Six of these hang under a wheeled parts rack and hold the plastic pads that keep it in line with the cart below, so we need 720 a year. Heights are from the floor and widths from the centre line. The rack's cross tubes are 30 mm wide with their undersides at 352 mm. Each cheek is to reach three of them, and the outer two are up to 302 mm apart, face to face. The pad is 20 mm thick and 40 mm high, centred at 288 mm, with M6 screws 296 mm apart; its sliding face must stand 275 mm from the centre line. In curves the cart can push a pad outward with 670 N, at about 275 mm. The halls are dry.

An angle folded from 6 mm S235 is enough: one laser cut and one bend, which suits a part made in hundreds without tools. Its upright leg stands 295 mm from the centre line, behind the pad, and its 42 mm flange points outward under the tubes, where it is welded.

The length is 320 mm. On the widest tube spacing that still puts 9 mm of flange under each outer tube, and it puts each screw's centre 12 mm from the end.

The leg hangs down to 268 mm, level with the pad's lower edge, so the pad is backed over its full height; only the rear two pads have a toe that reaches 25 mm lower. The push bends it at the fold: 670 N × 71 mm is 48 N m. The flange is held only under the tubes, on the widest spacing along 9 + 30 + 9 = 48 mm, and between them the fold can twist. On those 48 mm alone the push makes 165 MPa, where S235 yields at 235. A 3 mm sheet would see only about 105 MPa if the fold were held along the whole length, but on the same 48 mm it would see about 690 MPa and bend for good. Behind the 6 mm leg the pad needs longer screws: its designer is asked for M6 × 20, with a 1.6 mm washer under each dome nut, so that the screws don't bottom in it. The leg gives a few tenths of a millimetre at most, little beside the play a guide like this needs. Two 6.6 mm holes take the pad's screws.

CAD program (build123d, mm):

```python
"""Guide cheek."""

from functools import cache
from build123d import *

CLEAR = {3: 3.4, 4: 4.5, 5: 5.5, 6: 6.6, 8: 9, 12: 12.5, 16: 16.5}  # clearance holes
LOW_Z = 352
GUIDE_L = 320
GUIDE_Z = 268
GUIDE_PAD = (20, 40)
GUIDE_T = 6
GUIDE_SCREW = 148
Z = Vector(0, 0, 1)


def circles(plane, d, points):
    with BuildSketch(plane) as sketch:
        with Locations(*points):
            Circle(d / 2)
    return sketch.sketch


def outline(plane, points, r=0):
    """A polygon with rounded corners; a point's third figure is its own radius."""
    with BuildSketch(plane) as sketch:
        Polygon(*[p[:2] for p in points], align=None)
        for p in points:
            if radius := p[2] if len(p) > 2 else r:
                fillet(sketch.vertices().sort_by_distance(p[:2])[0], radius)
    return sketch.sketch


def folded(plane, path, t, r):
    """The section of sheet t thick that lies to the left of path, bent at an inside radius r."""
    points = [Vector(p) for p in path]
    lefts = [Z.cross(b - a).normalized() for a, b in zip(points, points[1:])]
    near, far = [], []
    for p, a, b in zip(points, lefts[:1] + lefts, lefts + lefts[-1:]):
        q, turn = p + (a + b) * (t / (1 + a.dot(b))), a.cross(b).Z
        radii = (0, 0) if abs(turn) < 1e-9 else (r + t, r) if turn > 0 else (r, r + t)
        near.append((p.X, p.Y, radii[0]))
        far.append((q.X, q.Y, radii[1]))
    return outline(plane, near + far[::-1])


@cache
def make_guide_cheek():
    """Hangs beside the vehicle's deck and keeps the rack in line with it.

    z is the height from the floor; x = 0 is the leg's face behind the pad, 295 from the centre line.
    """
    with BuildPart() as cheek:
        extrude(folded(Plane.XZ, [(42, LOW_Z), (0, LOW_Z), (0, GUIDE_Z)], GUIDE_T, GUIDE_T), GUIDE_L / 2, both=True)
        extrude(circles(Plane.YZ, CLEAR[6], [(y, GUIDE_Z + GUIDE_PAD[1] / 2) for y in (-GUIDE_SCREW, GUIDE_SCREW)]), GUIDE_T, mode=Mode.SUBTRACT)
    return cheek.part


result = make_guide_cheek()
```
